- The bottom cross member at each end of a 2 t transfer cart. It holds the foot of the end skirt and takes the pull when a dead cart is towed.
- Datum: the cart's centre line for widths, the floor for heights.
- Skirt: its inner face lies against the rail; M6 screws at ±410 mm, 96 mm up.
- Two sensor brackets on the same face: M6 at ±160 mm, 96 mm up.
- Two upright posts, 40 mm along the rail and 30 mm deep, stand on top at ±350 mm, their feet 120 mm up.
- Corner plates lie on top from ±510 mm outwards and tie the rail to the side frame.
- Tow lugs behind at ±280 mm, 90 to 100 mm up. One may pull 2.5 kN along the cart.
- Nothing lower than 75 mm; no longer than 1,150 mm, as the corners hold sensors.
- Screws are reached from outside only.
- Yearly need: 80.

Towing sets the section. Held by the corner plates about 1,050 mm apart, the rail sees some 470 N m from 2.5 kN at one lug. A 30 × 40 × 4 box in S235 bends at about 125 MPa, roughly half of yield. The 30 mm depth also matches the posts.

It is sawn square to 1,080 mm, which puts 30 mm of rail under each corner plate. It spans 80 to 120 mm above the floor, so the posts stand straight on it.

Nobody can reach inside a closed tube with a spanner, and a 4 mm wall holds little M6 thread. The four holes on the outer face are therefore 9 mm, countersunk to 11 mm, for blind rivet nuts that finish flush and let the skirt lie flat.

CAD program (OpenSCAD, mm):

```openscad
// Lower end rail. It lies along X with its outer face toward -Y; the origin is its middle, 100 mm above the floor.

$fn = 96;

SKIRT_BOTTOM = 80;
SKIRT_SCREW_Z = 96;
END_SCREW_Y = 410;
RAIL = [30, 40, 4, 6];  // width, height, wall, corner radius
LOW_RAIL_Z = SKIRT_BOTTOM + RAIL[1] / 2;
LOW_END_L = 1080;
BRACKET_Y = 160;
RIVET_NUT = [9, 11];  // hole, countersunk head
eps = 0.01;

module rounded_rectangle(width, height, radius) {
    offset(r = radius)
        square([width - 2 * radius, height - 2 * radius], center = true);
}

// Box section along X.
module box_tube(section, length) {
    width = section[0];
    height = section[1];
    wall = section[2];
    radius = section[3];
    rotate([90, 0, 90])
        linear_extrude(length, center = true)
            difference() {
                rounded_rectangle(width, height, radius);
                rounded_rectangle(width - 2 * wall, height - 2 * wall, radius - wall);
            }
}

// Countersunk for a rivet nut; Z points into the tube.
module rivet_hole(wall) {
    hole = RIVET_NUT[0];
    head = RIVET_NUT[1];
    sink = (head - hole) / 2;
    translate([0, 0, -eps])
        cylinder(d = hole, h = wall + 2 * eps);
    translate([0, 0, -eps])
        cylinder(r1 = head / 2 + eps, r2 = hole / 2, h = sink + eps);
}

module skirt_holes(xs, z) {
    for (x = xs)
        translate([x, -RAIL[0] / 2, z])
            rotate([-90, 0, 0])
                rivet_hole(RAIL[2]);
}

difference() {
    box_tube(RAIL, LOW_END_L);
    skirt_holes([-END_SCREW_Y, -BRACKET_Y, BRACKET_Y, END_SCREW_Y], SKIRT_SCREW_Z - LOW_RAIL_Z);
}
```
